- Holds one round glass wedge, 10 mm across and 2.5 mm thick, and turns it about a laser beam to steer it. Four per head, 600 a year.
- The glass must lean 2° to the axis, to throw reflections aside; at least 6 mm stays clear for the beam.
- Turns in an aluminium bore of 15 mm with about 0.05 mm play.
- Datum: a point on the axis, x forward. A shoulder of 12 mm inside diameter lies at x 4.6 in half the places and at x -4.6 in the others; a wall stands at 5.0 on the opposite side.
- A lock screw with a 1.6 mm nylon tip presses radially at x 1.
- A 1.4 mm hand pin reaches it radially at x 3 and can swing 45° each way. Any angle must be reachable.
- While unlocked it must not turn by itself.
- Indoor air, 15 to 30 °C.

Brass C360 runs well in an aluminium bore and turns quickly, which counts at 600 a year. The holder is 14.95 mm across and 9.2 mm long, so either end can meet the shoulder.

Lock tip and pin may mark the surface. A waist of 14.4 mm runs from x -1 to 3.8 under both and keeps any burr 0.275 mm below the running lands. The lock screw pushes between lands, so it does not tip the holder.

Six radial holes of 1.5 mm stand 60° apart. The pin swings through 90°, so the next hole always comes within reach. They are 2.3 mm deep and do not break into the 7 mm light bore.

A groove of 13.3 mm root takes a 13 x 1 O-ring. The bore leaves it 0.85 mm, a squeeze of 15%, which brakes the free holder.

The 10.1 mm wedge seat is milled at 2° on an angle plate, and leaves a ledge about 1.5 mm wide for the bonded glass.

The part in build123d (millimetres):

```python
"""Wedge holder, drawn about its middle with z for the brief's x. The waist keeps the marks of lock screw and setting pin off the running lands; an O-ring brakes the holder while it is unlocked."""

from build123d import *

APERTURE = 7  # clear way inside the head
GHOST_TILT = 2  # the wedge leans, so that its reflections are thrown aside
HOLDER_D = 14.95
HOLDER_L = 9.2
HOLDER_EDGE = 0.2
WAIST_D, WAIST_FROM, WAIST_TO = 14.4, -1, 3.8
DRAG_AT = -2.7
DRAG_ROOT = 13.3
DRAG_W = 1.3
PIN_AT = 3
PIN_D, PIN_DEPTH, PIN_HOLES = 1.5, 2.3, 6
WEDGE_SEAT_D, WEDGE_AT = 10.1, -1.6
WEDGE_SEAT = Rot(0, GHOST_TILT, 0) * Pos(0, 0, WEDGE_AT)
HANGING = (Align.CENTER, Align.CENTER, Align.MAX)

with BuildPart() as holder:
    Cylinder(HOLDER_D / 2, HOLDER_L)
    chamfer(holder.edges().filter_by(GeomType.CIRCLE), HOLDER_EDGE)
    with BuildSketch(Plane.XY.offset(WAIST_FROM)):
        Circle(HOLDER_D)
        Circle(WAIST_D / 2, mode=Mode.SUBTRACT)
    extrude(amount=WAIST_TO - WAIST_FROM, mode=Mode.SUBTRACT)
    with BuildSketch(Plane.XY.offset(DRAG_AT)):
        Circle(HOLDER_D)
        Circle(DRAG_ROOT / 2, mode=Mode.SUBTRACT)
    extrude(amount=DRAG_W / 2, both=True, mode=Mode.SUBTRACT)
    Hole(APERTURE / 2)
    with Locations(WEDGE_SEAT):
        Cylinder(WEDGE_SEAT_D / 2, HOLDER_L, align=HANGING, mode=Mode.SUBTRACT)
    with PolarLocations(WAIST_D / 2, PIN_HOLES):
        with Locations(Location((0, 0, PIN_AT), (0, 90, 0))):
            Hole(PIN_D / 2, PIN_DEPTH)

result = holder.part
```
